When a wood copy lathe is reset for another diameter, the pivot of its withdrawing lever and its depth stop have to move along with an upright steel sleeve, 49.96 mm in diameter, and one piece must tie both to it. From the sleeve's axis, the pivot's bracket is screwed on 30 mm behind and the stop's plate 56 mm in front, each 25.4 mm high with four M5 screws spaced 48 × 14 mm that reach up to 8.1 mm in; a split cotter of 15.9 mm bar, drawn together by an M8 screw, lies crosswise 30.5 mm in front and grips the sleeve. The pivot, 66 mm behind and 71 mm to the left, carries up to 330 N and the stop, 100 mm in front, 180 N; 300 a year, exposed to chips, and the sleeve must not be marked.

Bright flat bar of S235, 63.5 × 25.4 mm, has four faces that can stay as drawn. Only the two ends are faced, which squares the seats for pivot and stop.

The sleeve passes through a closed 50 mm bore, so the block needs no slit and both seats stay rigid. The 16 mm cotter hole cuts 2.5 mm into that bore. There the hollow cotters press on the sleeve over a curved face and leave no dent, as a screw's point would.

The bore leaves 6.75 mm of steel at each side and 5 mm behind. The front is longer because the cotter lies there: the M5 threads are 10 mm deep, and their drill holes end 5 mm before the cotter hole. At the rear the screws stand 24 mm off the middle, where they pass beside the bore.

The model, in CadQuery:

```python
"""Quill bracket."""

import cadquery as cq

PL25 = 25.4
QUILL_D = 50
COTTER_D = 16
COTTER_OFFSET = 5.5
BRACKET_W = 63.5
BRACKET_FRONT = -56
BRACKET_BACK = 30
BRACKET_SCREWS = [(x, PL25 / 2 + z) for x in (-24, 24) for z in (-7, 7)]
PITCH = {3: 0.5, 4: 0.7, 5: 0.8, 6: 1, 8: 1.25, 10: 1.5, 12: 1.75, 14: 2, 16: 2}


def core(d):
    """The tap drill of a coarse thread."""
    return round(d - PITCH[d] + 0.01, 1)


def tapped(d, places, y, way, depth):
    """Blind threads, with the core hole three pitches deeper."""
    face = cq.Workplane("XZ", origin=(0, y, 0)).pushPoints(places)
    thread = face.circle(d / 2).extrude(way * depth)
    drill = (
        cq.Workplane("XZ", origin=(0, y, 0))
        .pushPoints(places)
        .circle(core(d) / 2)
        .extrude(way * (depth + 3 * PITCH[d]))
    )
    return thread.union(drill)


part = (
    cq.Workplane("XY", origin=(0, BRACKET_FRONT, 0))
    .box(BRACKET_W, BRACKET_BACK - BRACKET_FRONT, PL25, centered=(True, False, False))
)
quill = cq.Workplane("XY").circle(QUILL_D / 2).extrude(PL25)
cotter = (
    cq.Workplane("YZ", origin=(-BRACKET_W / 2, 0, 0))
    .center(-QUILL_D / 2 - COTTER_OFFSET, PL25 / 2)
    .circle(COTTER_D / 2)
    .extrude(BRACKET_W)
)
part = part.cut(quill).cut(cotter)

# the XZ workplane's normal is -Y
for y, way in ((BRACKET_FRONT, -1), (BRACKET_BACK, 1)):
    part = part.cut(tapped(5, BRACKET_SCREWS, y, way, 10))

result = part
```
